Design the gear that takes a servo motor's speed down twice: driven by the motor's pinion, driving the next wheel. Heights start at the fixed thrust face it runs on, 2.8 mm across.
- Runs loose on a fixed 1.1 mm steel pin.
- Input: nylon pinion, 9 teeth, module 0.2, shift +0.4, tip 2.34 mm, 5.6 mm away, from −0.15 to 1.65 mm. It grows 0.016 mm in radius when pressed on. Reduction 5.33.
- Output: wheel of 39 teeth, module 0.25, shift −0.55, tip 10 mm, 6 mm away on the other side, from 1.3 to 2.5 mm. Reduction 4.33.
- Room: a round recess of 9.88 mm with its floor at −0.15 mm; another gear turns on the pin from 2.85 mm up.
- 5.8 mN m at stall, 5,200 rpm.
- Air from dry to humid, without binding.
- 300,000 a year.

The ratios give a 48-tooth wheel and a 9-tooth pinion, moulded as one piece. The output mesh sees 5.8 / 1.125 = 5.2 N, so unfilled acetal (POM) is strong enough.

Binding is the real risk, because the driving pinion arrives slightly oversize and its nylon swells. The wheel therefore gets a strong negative shift, −1.1, and measures 9.56 mm over the tips. In lasting humid air, near 90 %, its acetal grows by only about 0.02 mm, and it still clears the recess by 0.15 mm all round. The nylon pinion grows there by about 0.02 mm in radius. Together they cost 2 × (0.01 + 0.02) × tan 17° = 0.02 mm of backlash, which is estimated at 0.03 mm dry and 0.01 mm swollen, to be tested.

Unfilled PA6 would be strong enough too, but in the same air it grows by about 1.5 %, or 0.14 mm over the tips. The wheel alone would then cost 2 × 0.07 × tan 17° = 0.04 mm of backlash, 0.01 mm more than there is, and the gear would bind.

The small pinion is shifted the other way, +0.55, for thicker roots. With a 1.14 mm bore on the pin it keeps 0.38 mm of rim.

The wheel's face is 0.9 mm, which leaves 0.35 mm to the wheel passing above. The gear is 2.75 mm tall in all. Three gates round the axis fill it evenly. They sit in wells 0.3 mm deep in the underside, outside the thrust face, so their stubs rub on nothing.

The part in CadQuery (millimetres):

```python
"""First gear, moulded in unfilled acetal (POM): in PA6 it would swell until it binds."""

import math
import cadquery as cq


class Teeth:
    def __init__(self, module, count, shift, tip_d, root_d, root_r):
        self.module, self.count, self.shift = module, count, shift
        self.tip_d, self.root_d, self.root_r = tip_d, root_d, root_r


LEAD_IN = 0.3
FLOAT = 0.05
BORE_PLAY = 0.04
PRESSURE_ANGLE, BACKLASH = 20, 0.1  # backlash in modules
WHEEL_1 = Teeth(0.2, 48, -1.1, 9.56, 8.7, 0.12)
PINION_1 = Teeth(0.25, 9, 0.55, 2.97, 1.9, 0.11)
GEAR_1_Z, FACE_1 = 17.2, 0.9
GEAR_3_Z = 20
GATES, GATE_R, WELL_D, WELL_DEPTH = 3, 2.3, 1.1, 0.3  # wells that sink the gates' stubs under a wheel's face
PIN_D = 1.1


def level(z):
    return cq.Workplane("XY", origin=(0, 0, z))


def polar(r, degrees):
    return r * math.cos(math.radians(degrees)), r * math.sin(math.radians(degrees))


def teeth(plane, gear, phase=0):
    """Involute teeth that run into their root circle by tangent fillets; the middle of one tooth lies at the angle phase."""
    pressure, pitch = math.radians(PRESSURE_ANGLE), 360 / gear.count
    base = gear.module * gear.count / 2 * math.cos(pressure)
    root, tip = gear.root_d / 2, gear.tip_d / 2
    thickness = math.pi / 2 + 2 * gear.shift * math.tan(pressure) - BACKLASH / 2
    at_base = thickness / gear.count + math.tan(pressure) - pressure

    def half(r):
        angle = math.acos(min(base / r, 1))
        return math.degrees(at_base - math.tan(angle) + angle)

    # The fillet meets the flank at the radius foot; under the base circle the flank is radial
    centre = root + gear.root_r
    foot = math.sqrt(centre**2 - gear.root_r**2)
    toe = half(foot) + math.degrees(math.acos(foot / centre))

    radii = [base + (tip - base) * k for k in (0, 0.15, 0.4, 0.7, 1)]
    outline = plane.moveTo(*polar(root, phase + toe - pitch))
    for k in range(gear.count):
        middle = phase + k * pitch
        rising = [polar(r, middle - half(r)) for r in radii]
        falling = [polar(r, middle + half(r)) for r in reversed(radii)]
        outline = (
            outline.threePointArc(polar(root, middle - pitch / 2), polar(root, middle - toe))
            .tangentArcPoint(polar(foot, middle - half(foot)), relative=False)
            .lineTo(*rising[0])
            .spline(rising[1:], includeCurrent=True)
            .threePointArc(polar(tip, middle), falling[0])
            .spline(falling[1:], includeCurrent=True)
            .lineTo(*polar(foot, middle + half(foot)))
            .tangentArcPoint(polar(root, middle + toe), relative=False)
        )
    return outline.close()


def gap_first(gear):
    """The phase that turns a gap toward -X, where the next wheel lies."""
    return 180 + 180 / gear.count


face = FACE_1
height = GEAR_3_Z - FLOAT - GEAR_1_Z
shaft_d = PIN_D

wheel = teeth(level(0), WHEEL_1).extrude(face)
pinion = teeth(level(face), PINION_1, gap_first(PINION_1)).extrude(height - face)

well = cq.Solid.makeCone(WELL_D / 2, WELL_D / 2 - FLOAT, WELL_DEPTH)
wells = level(0).polarArray(GATE_R, 0, 360, GATES).eachpoint(lambda loc: well.moved(loc))

result = (
    wheel.union(pinion)
    .faces("<Z")
    .workplane(origin=(0, 0, 0))
    .cskHole(shaft_d + BORE_PLAY, shaft_d + BORE_PLAY + LEAD_IN, 60)
    .cut(wells)
)
```
